This fitting joins a shower arm's tube to an Rp 1/2 elbow buried in the wall, and carries the whole arm. From the tile face as datum, its R 1/2 thread to ISO 7-1 must end 20 mm inside the wall. On the room side the tube's mouth stands 2 mm out; the tube is 25 mm outside, with a socket 22.5 mm in bore and 12.5 mm deep. The joint to the tube is permanent and watertight, and nothing may stand proud of the tube, since a plate with a 25.15 mm bore slides over it. That plate may press on the tube with about 1,100 N, up to 10.5 mm from the tile. A 100 N pull acts down on the arm 230 mm from the tile. Drinking water flows at 15 L/min and 60 °C, at up to 10 bar and 16 bar on test, and should lose little pressure. Yearly need: 40,000.

Bending governs: 100 N at 230 mm puts about 23 Nm into the thread. The nipple is turned from CW617N brass bar, which threads cleanly and can be silver brazed to the tube.

The bore is 14 mm, which leaves a 2.5 mm wall in the 19 mm neck behind the thread. There the stress is 23.3 Nm / 475 mm³ = 49 MPa, and at the thread's root on the gauge plane 56 MPa, against a yield near 120 MPa after brazing. The neck is a 2.8 mm long thread relief, just below the thread's root at that end. Water moves at 1.6 m/s, and a 2 mm chamfer eases the step between nipple and tube.

A collar 25 mm across and 2 mm thick fills the space between tile face and tube, and stops the spigot at its depth. The spigot is 22.4 mm across, leaving 0.05 mm all round for the silver alloy. At 12 mm long, it also backs the tube wall beyond the 10.5 mm where the plate may press.

CAD program (FreeCAD, mm):

```python
"""Inlet nipple. R 1/2 male, for the Rp 1/2 elbow in the wall."""

import FreeCAD as App
import Part
from FreeCAD import Vector

TUBE_D = 25                 # outside
SOCKET_D = 22.5             # reamed for the brazed laps
THREAD_D = 20.955
R_GAUGE = 8.2               # tip to gauge plane
R_TAPER = 1 / 16            # on the diameter
TIP_CHAMFER = 1.2
SHOULDER_CHAMFER = 0.3
SPIGOT_D = SOCKET_D - 0.1   # gap for the silver alloy
SPIGOT_CHAMFER = 0.4
FUNNEL = 2                  # eases the water from nipple to tube
INLET_L = 20                # behind the wall face
INLET_BORE_D = 14           # leaves a thick wall under the thread that carries the arm
INLET_NECK_D = 19
INLET_NECK_L = 2.8          # thread relief
INLET_COLLAR = 2
INLET_SPIGOT = 12


def inlet_thread_d(from_tip):
    """Major diameter of the R 1/2 taper."""
    return THREAD_D + (from_tip - R_GAUGE) * R_TAPER


length = INLET_L
bore_d = INLET_BORE_D
tip_d = inlet_thread_d(0)
end_d = inlet_thread_d(INLET_L - INLET_NECK_L)
neck_d = INLET_NECK_D
neck_l = INLET_NECK_L
collar = INLET_COLLAR
spigot = INLET_SPIGOT

top = collar + spigot
section = [
    Vector(bore_d / 2, 0, -length),
    Vector(tip_d / 2 - TIP_CHAMFER, 0, -length),
    Vector(inlet_thread_d(TIP_CHAMFER) / 2, 0, -length + TIP_CHAMFER),
    Vector(end_d / 2, 0, -neck_l),
    Vector(neck_d / 2, 0, -neck_l),
    Vector(neck_d / 2, 0, 0),
    Vector(TUBE_D / 2 - SHOULDER_CHAMFER, 0, 0),
    Vector(TUBE_D / 2, 0, SHOULDER_CHAMFER),
    Vector(TUBE_D / 2, 0, collar),
    Vector(SPIGOT_D / 2, 0, collar),
    Vector(SPIGOT_D / 2, 0, top - SPIGOT_CHAMFER),
    Vector(SPIGOT_D / 2 - SPIGOT_CHAMFER, 0, top),
    Vector(bore_d / 2 + FUNNEL, 0, top),
    Vector(bore_d / 2, 0, top - FUNNEL),
]
profile = Part.Face(Part.makePolygon(section + [section[0]]))
body = profile.revolve(Vector(0, 0, 0), Vector(0, 0, 1), 360)

result = body
Part.show(result)
```
